Under the cup's path in a soft serve kiosk, something must catch melted cream, sauce and crumbs, hold at least one spilt 200 ml cup, and drain to a tub below. Take the nozzle's axis and the underside of the lowest cup as the datum. Drips fall from the axis to 251 mm left of it.

A vertical steel shield stands 64 mm behind the axis, with M4 nuts at x = -290, -15 and 260, all 22 mm below the datum. The drain is a 16 mm stainless tube, to be welded in on the axis, 15 mm in front. Nothing may reach further than 85 mm in front, 350 to the left, or 305 to the right, where a door post stands beside the way out. It is wiped daily with food cleaner; the yearly need is 300.

Daily wiping with cleaner calls for 304, and 1 mm is enough for a piece that carries only spills. It is laser cut and folded, with the corners TIG welded shut so that no seam holds cream. The bends stop 2.5 mm short of each corner, and walls that ended with them would stand 2.1 mm apart, too wide a gap to weld cleanly in 1 mm sheet. So each wall runs on by 1.4 mm at both ends, above its bend, and the inner edges come within 0.1 mm of each other. Only at the foot of each corner do the bends leave a hole about 2 mm across, which the welder fills with rod. A hand wipes along the rims daily, and bare laser-cut edges could cut it: all cut edges are deburred and rounded by 0.2 mm before folding, and the beads' ends are dressed smooth after welding.

The tray is 630 x 114 mm outside. It starts 330 mm left of the axis, so it also catches what drops while the filled cup moves, and runs on 300 mm to the right. The walls are 27 mm high, which gives about 1.8 l even with the drain blocked, and their rim stays 38 mm under the cup.

The back wall alone rises to 52 mm. It puts three 4.5 mm screw holes above the liquid line, and the tray comes off forwards. The drain hole is 16.2 mm for the welded tube. The floor is flat, so a last film stays and must be wiped.

CAD program (build123d, mm):

```python
"""Drip tray. x runs to the right, y back and z up; the nozzle's axis meets the underside of the lowest cup at (400, 175, 480)."""

import math
from build123d import *

def grid(us, vs):
    return [(u, v) for u in us for v in vs]


SHIELD_Y = 239
TRAY_SCREWS = grid((110, 385, 660), [458])
TRAY_X, TRAY_Y, TRAY_Z = (70, 700), (125, SHIELD_Y), (415, 442)
NOZZLE_X = 400
CUT = Mode.SUBTRACT
WAYS = {"+x": (1, 0, 0), "-x": (-1, 0, 0), "+y": (0, 1, 0), "-y": (0, -1, 0), "+z": (0, 0, 1), "-z": (0, 0, -1)}
CLEAR = {3: 3.4, 4: 4.5, 5: 5.5, 6: 6.6, 8: 9, 10: 11}


def spot(axis, at, u, v):
    return Vector({"x": (at, u, v), "y": (u, at, v), "z": (u, v, at)}[axis])


def run(corners, radii, closed=False):
    """Lines through the corners, each corner rounded by its radius."""
    ends = []
    for k, (p, r) in enumerate(zip(corners, radii)):
        if not r or not closed and k in (0, len(corners) - 1):
            ends.append((p, None, p))
            continue
        a, b = (corners[k - 1] - p).normalized(), (corners[(k + 1) % len(corners)] - p).normalized()
        half = math.acos(a.dot(b)) / 2
        ends.append((p + a * (r / math.tan(half)), p + (a + b).normalized() * (r / math.sin(half) - r), p + b * (r / math.tan(half))))
    edges = []
    for k, (start, middle, end) in enumerate(ends):
        if middle is not None:
            edges.append(Edge.make_three_point_arc(start, middle, end))
        following = ends[(k + 1) % len(ends)][0]
        if (closed or k < len(ends) - 1) and (following - end).length > 1e-6:
            edges.append(Edge.make_line(end, following))
    return Wire(edges)


def facing(axis, wire):
    face = Face(wire)
    return face if face.normal_at().dot(Vector(WAYS["+" + axis])) > 0 else -face


def outline(axis, at, points):
    """A closed sketch through (u, v) or (u, v, corner radius)."""
    return facing(axis, run([spot(axis, at, *p[:2]) for p in points], [p[2] if len(p) > 2 else 0 for p in points], True))


def discs(axis, at, points, d):
    return [facing(axis, Wire.make_circle(d / 2, Plane(spot(axis, at, *p), z_dir=WAYS["+" + axis]))) for p in points]


def strip(axis, at, points, t, r=None):
    """The section of a folded sheet: one face runs through the points, the metal lies to its left, and r is the inside radius."""
    path = [Vector(p[:2]) for p in points]
    lefts = [Vector(a.Y - b.Y, b.X - a.X).normalized() for a, b in zip(path, path[1:])]
    near, far = [], []
    for k, p in enumerate(path):
        a, b = lefts[max(k - 1, 0)], lefts[min(k, len(lefts) - 1)]
        q, turn, inside = p + (a + b) * (t / (1 + a.dot(b))), a.cross(b).Z, points[k][2] if len(points[k]) > 2 else r or t
        radii = (0, 0) if abs(turn) < 1e-9 else (inside + t, inside) if turn > 0 else (inside, inside + t)
        near.append((p.X, p.Y, radii[0]))
        far.append((q.X, q.Y, radii[1]))
    return outline(axis, at, near + far[::-1])


def posts(axis, points, d, a, b, mode=Mode.ADD):
    extrude(discs(axis, min(a, b), points, d), abs(b - a), mode=mode)


def holes(axis, points, d, a, b):
    posts(axis, points, d, a, b, CUT)


def hole(axis, d, a, b, centre=(0, 0)):
    holes(axis, [centre], d, a, b)


DRAIN = (NOZZLE_X, 160)

(x0, x1), (y0, y1), (z0, z1) = TRAY_X, TRAY_Y, TRAY_Z
with BuildPart() as tray:  # the corners are TIG welded shut; the beads that fill them are left out
    extrude(strip("x", x0 + 2.5, [(y0, z1), (y0, z0), (y1, z0), (y1, TRAY_SCREWS[0][1] + 9)], 1), x1 - x0 - 5)
    extrude(strip("y", y0 + 2.5, [(x0, z1), (x0, z0), (x1, z0), (x1, z1)], 1), y1 - y0 - 5)
    # above the bends the walls run on, until their inner edges almost meet
    extrude([strip("x", x0 + 1.1, wall, 1) for wall in ([(y0, z1), (y0, z0 + 2)], [(y1, z0 + 2), (y1, TRAY_SCREWS[0][1] + 9)])], x1 - x0 - 2.2)
    extrude([strip("y", y0 + 1.1, wall, 1) for wall in ([(x0, z1), (x0, z0 + 2)], [(x1, z0 + 2), (x1, z1)])], y1 - y0 - 2.2)
    # all cut edges are deburred and rounded by 0.2 before folding; only the rims' rounding is drawn
    fillet(tray.edges().filter_by(lambda edge: edge.length > 100 and edge.center().Z > z1 - 1), 0.2)
    holes("y", TRAY_SCREWS, CLEAR[4], y1 - 1, y1)
    hole("z", 16.2, z0, z0 + 1, DRAIN)

result = tray.part
```
